This is the hub-side half of an omni wheel, split at the plane of its roller axes. From the wheel's centre in that plane, with angles counter-clockwise as seen from the hub, eight rollers lie tangentially on a 21.5 mm radius, at 22.5° and every 45° on. Each is 10 mm in diameter, with a hard core 3 mm across and 12.8 mm long, and turns on a steel pin 2 x 16 mm. The floor comes as near as 26 mm to the axle. The other half has 2.2 mm holes for location on a 12.45 mm radius at 0°, 120° and 240°, and three 2.2 mm tapping screws reach 7 mm through the split at -90°, 30° and 150°. A hub lies on the flat face, 8 mm from the split, with a recess 12.1 mm across, 10.1 mm over flats and 1.5 mm deep. A central 2.2 mm screw with a 4.2 mm head clamps this half to the shaft. A roller may take 42.5 N. The yearly need is 1,500, from moulds without slides.

Because the split runs through the roller axes, pockets and half-round pin seats all open toward it, and a two-plate mould forms them in ABS with 1° of draft.

The pockets are 13.2 mm long, which leaves the hard cores about 0.35 mm of end play. Their inner corners are cut off, because square ones would meet those of the neighbouring pockets; this leaves 1 mm of wall there. Each pin rests on 1.4 mm at either end: 42.5 N / (2 x 1.4 x 2 mm²) is about 8 MPa.

A groove from the flat face and a ring hollow from the split bring the thick middle down to walls of about 2 mm. Ribs and screw bosses cross the groove. Three tapered pegs, 2 mm long, set this half on the other.

A pilot 12 mm across with 10 mm flats centres and keys the hub. The bore ends there at a 2 mm web, which the central screw's head clamps. The rim's 25.3 mm radius keeps it off the floor.

The part in FreeCAD (millimetres):

```python
"""Wheel inner half."""

import math
import FreeCAD as App
import Part
from FreeCAD import Vector

DRAFT, ROOT_R = 1, 0.6  # of the moulded wheel halves and hub: draft and inside corners
WHEEL_R = 26.5  # over the rollers
HALF_W = 8  # a wheel is two halves
RIM = [(25.3, 0), (25.25, 1.3), (24.4, 3.4), (24, HALF_W)]  # radius and height of the crowned rim
RIM_EDGE = 0.8
ROLLERS = 8
ROLLER_D = 10
ROLLER_R = WHEEL_R - ROLLER_D / 2  # circle of the roller axes
SEAT_D, SEAT_L = 2.15, 16.4  # a roller pin's seat between the halves
POCKET_L, POCKET_DEEP, POCKET_FLOOR, POCKET_CORNER = 13.2, 5.7, 15.9, 1.4
GROOVE_IN, GROOVE_OUT, GROOVE_FLOOR = 10.7, 14.2, 2.2
GROOVE_R = (GROOVE_IN + GROOVE_OUT) / 2
SPOKE_W, SPOKE_TOP, SPOKE_AT = 2.6, 7.3, 40
BORE_D = 6.6
CORE_IN, CORE_OUT = 5.2, 8.7  # hollow of the hub
WHEEL_SCREWS, WHEEL_SCREW_AT = 3, 90
HUB_WEB = 2
TAPPING_HOLE, TAPPING_PILOT, TAPPING_SEAT = 2.5, 1.7, 4.7
DOWEL_D, DOWEL_L, DOWEL_AT = 2, 2, 0  # pegs that set one half on the other
PILOT_D = 12
PILOT_FLAT = 10
PILOT_H = 1.5
LEAD = 0.4

ORIGIN, Z_AXIS = Vector(0, 0, 0), Vector(0, 0, 1)


def lean(height):
    return height * math.tan(math.radians(DRAFT))


def polar(shape, count, start):
    """Copies of a shape, evenly spaced around the Z axis."""
    return [shape.rotated(ORIGIN, Z_AXIS, start + i * 360 / count) for i in range(count)]


def turned(section):
    """Solid of revolution from the radius and height of its corners."""
    points = [Vector(r, 0, z) for r, z in section]
    return Part.Face(Part.makePolygon(points + points[:1])).revolve(ORIGIN, Z_AXIS, 360)


def circles_at(shape, z):
    return [e for e in shape.Edges if isinstance(e.Curve, Part.Circle) and abs(e.Curve.Center.z - z) < 0.001]


def drafted(outline, height):
    """Prism on a convex, counterclockwise outline that narrows upward."""
    bottom = [Vector(x, y, 0) for x, y in outline]
    top = []
    for i, point in enumerate(bottom):
        a = (point - bottom[i - 1]).normalize()
        b = (bottom[(i + 1) % len(bottom)] - point).normalize()
        top.append(point + (b - a) * (lean(height) / a.cross(b).z) + Vector(0, 0, height))
    return Part.makeLoft([Part.makePolygon(bottom + bottom[:1]), Part.makePolygon(top + top[:1])], True, True)


def ring_groove(inner, outer, mouth, floor):
    """Ring groove that narrows from its mouth to its floor."""
    taper = lean(abs(mouth - floor))
    ring = turned([(inner, mouth), (outer, mouth), (outer - taper, floor), (inner + (taper if inner else 0), floor)])
    return ring.makeFillet(ROOT_R, circles_at(ring, floor))


def spoke(width):
    x1, x2, y = GROOVE_R - 3, GROOVE_R + 3, width / 2
    return drafted([(x1, -y), (x2, -y), (x2, y), (x1, y)], SPOKE_TOP)


def wheel_skin():
    """A wheel half as its outer mould half forms it: z = 0 is the seam, +z the flat face."""
    groove = ring_groove(GROOVE_IN, GROOVE_OUT, HALF_W, GROOVE_FLOOR)
    spokes = polar(spoke(SPOKE_W), WHEEL_SCREWS, SPOKE_AT)
    spokes += polar(spoke(TAPPING_SEAT + 0.5), WHEEL_SCREWS, WHEEL_SCREW_AT)  # screw bosses
    groove = groove.cut(spokes)
    skin = turned([(0, 0), *RIM, (0, HALF_W)])
    skin = skin.makeFillet(RIM_EDGE, circles_at(skin, HALF_W))
    return skin.cut(groove)


def wheel_hollows():
    """What is open toward the seam: roller pockets, pin seats and the hollow of the hub."""
    end, corner = POCKET_L / 2, POCKET_CORNER
    floor_end = end - corner * math.tan(math.pi / ROLLERS)  # the corners leave an even wall between two pockets
    pocket = drafted([(POCKET_FLOOR, -floor_end), (POCKET_FLOOR + corner, -end), (WHEEL_R + 1, -end),
                      (WHEEL_R + 1, end), (POCKET_FLOOR + corner, end), (POCKET_FLOOR, floor_end)], POCKET_DEEP)
    inside = [e for e in pocket.Edges if e.CenterOfMass.z > 1 and e.CenterOfMass.x < WHEEL_R]
    pocket = pocket.makeFillet(ROOT_R, inside)
    seat = Part.makeCylinder(SEAT_D / 2, SEAT_L, Vector(ROLLER_R, -SEAT_L / 2, 0), Vector(0, 1, 0))
    pocket = pocket.fuse(seat).removeSplitter()
    return polar(pocket, ROLLERS, 180 / ROLLERS) + [ring_groove(CORE_IN, CORE_OUT, 0, POCKET_DEEP)]


def inner_half_skin():
    skin = wheel_skin().mirror(ORIGIN, Vector(0, 1, 0))
    pilot = two_flats(PILOT_D, PILOT_FLAT).extrude(Vector(0, 0, PILOT_H))
    pilot = pilot.makeChamfer(LEAD, [e for e in pilot.Edges if e.CenterOfMass.z > PILOT_H - 0.001])
    return skin.fuse(pilot.translated(Vector(0, 0, HALF_W))).removeSplitter()


def two_flats(diameter, flat):
    r, y = diameter / 2, flat / 2
    x = math.sqrt(r**2 - y**2)
    return Part.Face(Part.Wire([
        Part.LineSegment(Vector(-x, -y, 0), Vector(x, -y, 0)).toShape(),
        Part.Arc(Vector(x, -y, 0), Vector(r, 0, 0), Vector(x, y, 0)).toShape(),
        Part.LineSegment(Vector(x, y, 0), Vector(-x, y, 0)).toShape(),
        Part.Arc(Vector(-x, y, 0), Vector(-r, 0, 0), Vector(-x, -y, 0)).toShape(),
    ]))


half = inner_half_skin()
half = half.cut(wheel_hollows())
half = half.cut(ring_groove(0, BORE_D / 2, 0, HALF_W + PILOT_H - HUB_WEB))
half = half.cut(Part.makeCylinder(TAPPING_HOLE / 2, HALF_W + PILOT_H))
screw_hole = Part.makeCone(TAPPING_PILOT / 2 + 0.05, TAPPING_PILOT / 2 - 0.05, SPOKE_TOP, Vector(GROOVE_R, 0, 0))
half = half.cut(polar(screw_hole, WHEEL_SCREWS, -WHEEL_SCREW_AT))
dowel = Part.makeCone(DOWEL_D / 2 - 0.15, DOWEL_D / 2, DOWEL_L, Vector(GROOVE_R, 0, -DOWEL_L))
half = half.multiFuse(polar(dowel, WHEEL_SCREWS, -DOWEL_AT))

result = half.removeSplitter()
Part.show(result)
```
